Design the main plate of a robot tool changer; it is also the lock's air cylinder. Datum: lock axis at the coupling face, Y up, depths backwards.

- Piston: 49.8 mm head, 50 mm seal, 13 mm stroke, ending 31 deep. Its 23 mm spring stands 32.5 deep.
- Cage: flange 92 x 61, back 6 deep, sealed to the plate by a 53 x 1.5 mm O-ring; pilot 51.97 to 9.3 deep; M8 screws at (±32, ±16.5), 6.5 kN together.
- Pins: 9.98 mm, M6 tails, at (±55, 0), 1,364 N sideways each.
- Six valves at X ±68.5, Y 36, 7, -8: 8.56 mm seats pressed from the face, M10 x 1 plugs from behind.
- Two signal modules at X ±35, above Y 33.5: 20.6 wide, 15 deep; ears 31.2 wide, 4 deep, on M2.5 screws at X ±22 and ±48, Y 38.5, which reach 10.2 deep.
- Robot: M8 cap screws at X ±67, Y 19.5, -21.5; 6 mm dowels at (±50, -21.5).

M5 air fittings go on ends and top. Air reaches 0.7 MPa. Keep it light, within 170 x 95 x 40 mm. 1,200 a year.

Low mass and a deep, pressure-tight cylinder point to 6061-T6 plate, milled and hard anodised. The anodised bore is the running surface for the piston seal.

The plate is 154 x 82 x 35 mm. The cylinder floor is 4 mm thick, 3 mm under its air channel and 2.5 mm under the spring. Taken as 2.5 mm throughout, 0.7 MPa gives 0.75 × 0.7 × 25² / 2.5² = 53 MPa.

A hole in the running bore would cut the seal. Release air therefore slants into a 52 mm mouth ahead of the bore, and lock air enters through a channel in the floor. A 30° lead-in closes the seal down from mouth to bore.

The flange pocket is 93 x 62 mm and 6 mm deep. Pin seats 10 mm deep take the side load before the M6 threads begin. Reliefs 16 mm deep in the back save weight and leave 2 mm behind the module wells.

The model, in FreeCAD:

```python
"""Body."""

import math
import FreeCAD as App
import Part
from FreeCAD import Vector

BODY_W, BODY_H, BODY_T = 154, 82, 35
AXIS_HEIGHT = 37
BODY_TOP = BODY_H - AXIS_HEIGHT
BODY_CORNER, EDGE = 3, 0.4
POCKET_W, POCKET_H, POCKET_R = 93, 62, 6
NOTCH_W, NOTCH_DEPTH, NOTCH_END, NOTCH_R = 11, 8, -32, 2
RELIEF_X0, RELIEF_X1, RELIEF_DEPTH = 10, 60, 16
RELIEF_Y, RELIEF_R = 30, 9  # lower end of the weight reliefs in the back
MOUNT_X, MOUNT_YS = 67, (19.5, -21.5)
MOUNT_D, MOUNT_BORE_D, MOUNT_BORE_DEPTH = 9, 14, 8.5
LOCATOR_X, LOCATOR_Y, LOCATOR_D, LOCATOR_DEPTH = 50, -21.5, 6, 10  # H7 for the adapter's ISO 2338 dowels
TAP_DRILL = {2.5: 2.05, 5: 4.2, 6: 5, 8: 6.8, 10: 9}
DRILL_POINT = 118
BORE_D = 50
BORE_FLOOR = -31
MOUTH_D, MOUTH_END, MOUTH_EDGE = 52, -10.8, 0.3  # takes the cage's pilot and the release passage; the piston seal passes 0.7 clear
LEAD_ANGLE = 30
FLANGE_SEAL_D = 56
FLANGE_SEAL_DEPTH = 1.15
RELEASE_Z, LOCK_Z = -6, -29.5
AIR_THREAD, AIR_TAP_DEPTH, RELEASE_DEPTH, LOCK_DEPTH = 5, 5, 7, 17.5  # M5 x 0.8 ports, which end short of the bore
PASSAGE_D, PASSAGE_SLANT, PASSAGE_PIVOT, PASSAGE_LENGTH = 2, 14, 3, 18  # for release air; it crosses its port's axis 3 deep
CHANNEL_W, CHANNEL_T, CHANNEL_FLOOR, CHANNEL_END = 20, 2, -32, 29  # for lock air; it undercuts the wall 1.3 behind the released seal groove
FLANGE_T = 6  # from the coupling face to the flange's back
SCREW_X = 32
SCREW_Y = 16.5
SCREW_D = 8
SCREW_TAP_END = -23
SCREW_DRILL_END = -27
SPRING_BORE_D = 24
SPRING_SEAT_DEPTH = 1.5
LOCK_SPRING_FOOT = BORE_FLOOR - SPRING_SEAT_DEPTH
PIN_X = 55
PIN_SEAT_D, PIN_SEAT_CHAMFER = 10, 0.5
PIN_SEAT_DEPTH = 10
PIN_THREAD = 6
PIN_TAP_END = -23
PIN_DRILL_END = -26
PORT_X, PORT_YS, BARB_Z = 68.5, (36, 7, -8), -8
PORT_RECESS_D = 10.5
PORT_RECESS_DEPTH, PORT_LEAD = 1.4, 0.45
GLAND_D, GLAND_END, PORT_BORE_D, PORT_BORE_DEPTH = 8.9, -3.6, 8.5, 5.9  # the seat's press land passes clear of the bore that its ring seals on
CHAMBER_D, CHAMBER_END, PLUG_TAP_END, PLUG_RECESS_D = 8, -18, -22.5, 12
PLUG_THREAD = 10
PLUG_SHOULDER = -32.5
MODULE_X = 35
EAR_T = 4
MODULE_SINK = 0.2  # keeps the moulding behind the coupling face
STEP_DEPTH = EAR_T + MODULE_SINK
STEP_X0, STEP_X1, STEP_Y, STEP_R, LOBE_R = 19.2, 60.5, 32, 5.5, 3.5
WELL_W, WELL_R = 21, 3
WELL_DEPTH = 17
EAR_X = 13
EAR_Y = 38.5
EAR_THREAD = 2.5
EAR_TAP_END = -11.2
EAR_DRILL_END = -13
SIDES = (-1, 1)
MOUNTS = [(s * MOUNT_X, y) for s in SIDES for y in MOUNT_YS]
LOCATORS = [(s * LOCATOR_X, LOCATOR_Y) for s in SIDES]
SCREWS = [(s * SCREW_X, t * SCREW_Y) for s in SIDES for t in SIDES]
PINS = [(s * PIN_X, 0) for s in SIDES]
PORTS = [(s * PORT_X, y) for s in SIDES for y in PORT_YS]
MODULES = [(s * MODULE_X, 0) for s in SIDES]
EARS = [(s * EAR_X, EAR_Y) for s in SIDES]
EAR_SCREWS = [(m + x, y) for m, _ in MODULES for x, y in EARS]


def point_length(d):
    """Length of a twist drill's cone."""
    return d / 2 / math.tan(math.radians(DRILL_POINT / 2))


def lead_length(step):
    """Length of a seal's lead-in that is step deep."""
    return step / math.tan(math.radians(LEAD_ANGLE))


def turned(points):
    """A solid from (radius, z) points, revolved about Z."""
    corners = [Vector(r, 0, z) for r, z in points]
    section = Part.Face(Part.makePolygon(corners + corners[:1]))
    return section.revolve(Vector(0, 0, 0), Vector(0, 0, 1), 360)


def drilling(d, depth, thread=None, thread_depth=0):
    """What a drill, and a tap after it, take out below z = 0."""
    mouth = [(thread / 2, 0), (thread / 2, -thread_depth), (d / 2, -thread_depth)] if thread else [(d / 2, 0)]
    return turned([(0, 0), *mouth, (d / 2, -depth), (0, -depth - point_length(d))])


def tapping(thread, tap_depth, drill_depth):
    return drilling(TAP_DRILL[thread], drill_depth, thread, tap_depth)


def copies(shape, places):
    """The shape at each (x, y) place."""
    return [shape.translated(Vector(x, y, 0)) for x, y in places]


def upright_edges(shape):
    return [e for e in shape.Edges if e.BoundBox.ZLength > 1]


def rounded_box(w, h, t, r, corner):
    """A box with rounded upright edges, from its low corner."""
    box = Part.makeBox(w, h, t, corner)
    return box.makeFillet(r, upright_edges(box))


def top_port(z):
    """On the top of the body, looking outward."""
    return App.Placement(Vector(0, BODY_TOP, z), App.Rotation(Vector(1, 0, 0), -90))


def module_step():
    """The shallow seat of the right-hand module; it runs out through the top edge."""
    end = BODY_TOP + STEP_R
    bend = STEP_R * math.sqrt(0.5)
    a = Vector(STEP_X0, STEP_Y, 0)
    b = Vector(STEP_X1 - STEP_R, STEP_Y, 0)
    b_mid = Vector(STEP_X1 - STEP_R + bend, STEP_Y + STEP_R - bend, 0)
    c = Vector(STEP_X1, STEP_Y + STEP_R, 0)
    d = Vector(STEP_X1, end, 0)
    e = Vector(STEP_X0, end, 0)
    f = Vector(STEP_X0, STEP_Y + 2 * LOBE_R, 0)
    f_mid = Vector(STEP_X0 - LOBE_R, STEP_Y + LOBE_R, 0)
    wire = Part.Wire([
        Part.LineSegment(a, b).toShape(),
        Part.Arc(b, b_mid, c).toShape(),
        Part.LineSegment(c, d).toShape(),
        Part.LineSegment(d, e).toShape(),
        Part.LineSegment(e, f).toShape(),
        Part.Arc(f, f_mid, a).toShape(),
    ])
    return Part.Face(wire).extrude(Vector(0, 0, -STEP_DEPTH))


body = Part.makeBox(BODY_W, BODY_H, BODY_T, Vector(-BODY_W / 2, -AXIS_HEIGHT, -BODY_T))
body = body.makeChamfer(BODY_CORNER, upright_edges(body))
body = body.makeChamfer(EDGE, [e for e in body.Edges if e.BoundBox.ZLength < 1])

# Flange pocket; the notch opens it to the bottom edge and goes on deeper outside it
body = body.cut([
    rounded_box(POCKET_W, POCKET_H, FLANGE_T, POCKET_R, Vector(-POCKET_W / 2, -POCKET_H / 2, -FLANGE_T)),
    Part.makeBox(NOTCH_W, AXIS_HEIGHT, FLANGE_T, Vector(-NOTCH_W / 2, -AXIS_HEIGHT, -FLANGE_T)),
])
notch_h = AXIS_HEIGHT + NOTCH_END + 2 * NOTCH_R
body = body.cut(rounded_box(NOTCH_W, notch_h, NOTCH_DEPTH, NOTCH_R, Vector(-NOTCH_W / 2, NOTCH_END - notch_h, -NOTCH_DEPTH)))

# Cylinder, with its wider mouth and the seats of flange seal and lock spring
seal_floor, mouth = -FLANGE_T - FLANGE_SEAL_DEPTH, MOUTH_D / 2
body = body.cut(turned([
    (0, -FLANGE_T), (FLANGE_SEAL_D / 2, -FLANGE_T), (FLANGE_SEAL_D / 2, seal_floor), (mouth + MOUTH_EDGE, seal_floor),
    (mouth, seal_floor - MOUTH_EDGE), (mouth, MOUTH_END), (BORE_D / 2, MOUTH_END - lead_length(mouth - BORE_D / 2)),
    (BORE_D / 2, BORE_FLOOR), (SPRING_BORE_D / 2, BORE_FLOOR), (SPRING_BORE_D / 2, LOCK_SPRING_FOOT),
    (0, LOCK_SPRING_FOOT)]))
body = body.cut(copies(tapping(SCREW_D, -SCREW_TAP_END, -SCREW_DRILL_END), SCREWS))

# Module seats
step = module_step()
body = body.cut([step, step.mirror(Vector(0, 0, 0), Vector(1, 0, 0))])
well = rounded_box(WELL_W, BODY_TOP - STEP_Y + 2 * WELL_R, WELL_DEPTH, WELL_R, Vector(-WELL_W / 2, STEP_Y, -WELL_DEPTH))
body = body.cut(copies(well, MODULES))
body = body.cut(copies(tapping(EAR_THREAD, -EAR_TAP_END, -EAR_DRILL_END), EAR_SCREWS))

# Back: weight reliefs and dowel holes
relief_w = RELIEF_X1 - RELIEF_X0
relief = rounded_box(relief_w, BODY_TOP - RELIEF_Y + 2 * RELIEF_R, RELIEF_DEPTH, RELIEF_R, Vector(-relief_w / 2, RELIEF_Y, -BODY_T))
body = body.cut(copies(relief, [(s * (RELIEF_X0 + RELIEF_X1) / 2, 0) for s in SIDES]))
back = App.Placement(Vector(0, 0, -BODY_T), App.Rotation(Vector(1, 0, 0), 180))
body = body.cut(copies(drilling(LOCATOR_D, LOCATOR_DEPTH).transformed(back.toMatrix()), LOCATORS))

# Mounting holes and pin seats
mount = turned([
    (0, 0), (MOUNT_BORE_D / 2, 0), (MOUNT_BORE_D / 2, -MOUNT_BORE_DEPTH), (MOUNT_D / 2, -MOUNT_BORE_DEPTH),
    (MOUNT_D / 2, -BODY_T), (0, -BODY_T)])
body = body.cut(copies(mount, MOUNTS))
pin_seat = turned([
    (0, 0), (PIN_SEAT_D / 2 + PIN_SEAT_CHAMFER, 0), (PIN_SEAT_D / 2, -PIN_SEAT_CHAMFER),
    (PIN_SEAT_D / 2, -PIN_SEAT_DEPTH), (0, -PIN_SEAT_DEPTH)])
body = body.cut(copies(pin_seat, PINS))
body = body.cut(copies(tapping(PIN_THREAD, -PIN_TAP_END, -PIN_DRILL_END), PINS))

# Valve chambers, open to the face for the seat and to the back for the plug; each has its own port in the end of the body
recess, gland, core = -PORT_RECESS_DEPTH, GLAND_D / 2, TAP_DRILL[PLUG_THREAD] / 2
chamber = turned([
    (0, 0), (PORT_RECESS_D / 2, 0), (PORT_RECESS_D / 2, recess), (gland + PORT_LEAD, recess), (gland, recess - lead_length(PORT_LEAD)),
    (gland, GLAND_END), (PORT_BORE_D / 2, GLAND_END), (PORT_BORE_D / 2, -PORT_BORE_DEPTH), (CHAMBER_D / 2, -PORT_BORE_DEPTH),
    (CHAMBER_D / 2, CHAMBER_END), (core, CHAMBER_END - lead_length(core - CHAMBER_D / 2)), (core, PLUG_TAP_END),
    (PLUG_THREAD / 2, PLUG_TAP_END), (PLUG_THREAD / 2, PLUG_SHOULDER), (PLUG_RECESS_D / 2, PLUG_SHOULDER),
    (PLUG_RECESS_D / 2, -BODY_T), (0, -BODY_T)])
body = body.cut(copies(chamber, PORTS))
body = body.cut([
    Part.makeCylinder(AIR_THREAD / 2, BODY_W / 2 - PORT_X - CHAMBER_D / 4, Vector(s * BODY_W / 2, y, BARB_Z), Vector(-s, 0, 0))
    for s in SIDES for y in PORT_YS])

# Release air slants past the flange pocket into the mouth; lock air comes through a channel in the floor
for z, depth in ((RELEASE_Z, RELEASE_DEPTH), (LOCK_Z, LOCK_DEPTH)):
    body = body.cut(tapping(AIR_THREAD, AIR_TAP_DEPTH, depth).transformed(top_port(z).toMatrix()))
slant = math.radians(PASSAGE_SLANT)
body = body.cut(Part.makeCylinder(
    PASSAGE_D / 2, PASSAGE_LENGTH, Vector(0, BODY_TOP - PASSAGE_PIVOT, RELEASE_Z), Vector(0, -math.cos(slant), -math.sin(slant))))
channel_r = CHANNEL_W / 2
p1 = Vector(-channel_r, 0, CHANNEL_FLOOR)
p2 = Vector(channel_r, 0, CHANNEL_FLOOR)
p3 = Vector(channel_r, CHANNEL_END - channel_r, CHANNEL_FLOOR)
p4 = Vector(-channel_r, CHANNEL_END - channel_r, CHANNEL_FLOOR)
channel = Part.Wire([
    Part.Arc(p1, Vector(0, -channel_r, CHANNEL_FLOOR), p2).toShape(),
    Part.LineSegment(p2, p3).toShape(),
    Part.Arc(p3, Vector(0, CHANNEL_END, CHANNEL_FLOOR), p4).toShape(),
    Part.LineSegment(p4, p1).toShape(),
])
body = body.cut(Part.Face(channel).extrude(Vector(0, 0, CHANNEL_T)))

result = body.removeSplitter()
Part.show(result)
```
